When the robot docks, a sprung shoe presses with up to 50 N on a contact at its rear and feeds it 20 A at 48 V. The contact sits on an insulating block 56 mm wide and 30 deep, whose top is 106 mm above the floor. From the block's rear edge inward there are M5 threads at 9 and 22 mm, both 10 to one side of its middle, and an M5 nut for the cable at 22, 10 to the other side. It passes out through a slot 57 by 4.5 mm in a plastic panel whose face is 7.8 outside the block's edge. The shoe meets it 95 above the floor; a bumper's top is at 84 and the cover's foot at 114. There are two per robot, 600 a year.

One bent strip can be both contact face and cable terminal, so the current crosses no extra joint. It is copper, 3.04 thick and 56 wide, laser cut and bent to an L.

The long leg lies on the block and has three 5.5 holes, two for fixing and one for the cable. At its weakest, across two holes, 137 mm² carry 20 A, so heating is no concern. The thickness serves stiffness: 50 N at 12 below the leg bends it with only 7 MPa.

Outside the panel the short leg turns down to 87, which is 3 above the bumper, and its top is 5 below the cover. With an inside bend radius of 4 the face is flat from 87 to 102, so the shoe at 95 has about 7 each way. A gap of 3 behind it keeps the warm metal off the plastic.

Bare copper would tarnish under the shoe, so it is nickel plated.

The part in build123d (millimetres):

```python
"""Charging contact. Origin: the middle of the block's top rear edge, 106 above the floor; x points out of the robot's rear, z up."""

from build123d import *

SHEET = 3.04
SHEET_BEND = 4
CLEAR = {3: 3.4, 4: 4.5, 5: 5.5, 6: 6.6, 8: 9, 10: 11}
FASCIA_T = 3
CONTACT_W = 56
CONTACT_FOOT = 87
CONTACT_Z = 106
CONTACT_SCREWS = [(-22, -10), (-9, -10)]
TERMINAL = (-22, 10)
BLOCK_DEPTH = 30
CARRIER_T = 4.76


def boss(d, z0, z1, at=((0, 0),), on=Plane.XY, mode=Mode.ADD):
    with BuildSketch(on.offset(z0)) as circles:
        with Locations(*at):
            Circle(d / 2)
    extrude(circles.sketch, amount=z1 - z0, mode=mode)


def hole(d, z0, z1, at=((0, 0),), on=Plane.XY):
    boss(d, z0, z1, at, on, Mode.SUBTRACT)


def outline(points, on=Plane.XY):
    """A sketch through (x, y) or (x, y, corner radius)."""
    with BuildSketch(on) as sketch:
        Polygon(*[p[:2] for p in points], align=None)
        for x, y, radius in (p for p in points if len(p) == 3):
            fillet(sketch.vertices().sort_by_distance((x, y, 0))[0], radius)
    return sketch.sketch


def folded(points, thickness, radius, on):
    """The section of a bent strip: the metal lies left of the line through the points."""
    line = [Vector(p) for p in points]
    ways = [(b - a).normalized() for a, b in zip(line, line[1:])]
    near, far = [], []
    for p, a, b in zip(line, ways[:1] + ways, ways + ways[-1:]):
        q = p + Vector(-a.Y - b.Y, a.X + b.X) * (thickness / (1 + a.dot(b)))
        radii = [(), ()] if a == b else [(radius + thickness,), (radius,)][:: 1 if a.cross(b).Z > 0 else -1]
        near.append((p.X, p.Y, *radii[0]))
        far.append((q.X, q.Y, *radii[1]))
    return outline(near + far[::-1], on)


face = CARRIER_T + FASCIA_T + 3 + SHEET
with BuildPart() as contact:
    extrude(folded([(face, CONTACT_FOOT - CONTACT_Z), (face, SHEET), (-BLOCK_DEPTH, SHEET)], SHEET, SHEET_BEND, Plane.XZ), amount=CONTACT_W / 2, both=True)
    hole(CLEAR[5], 0, SHEET, CONTACT_SCREWS + [TERMINAL])

result = contact.part
```
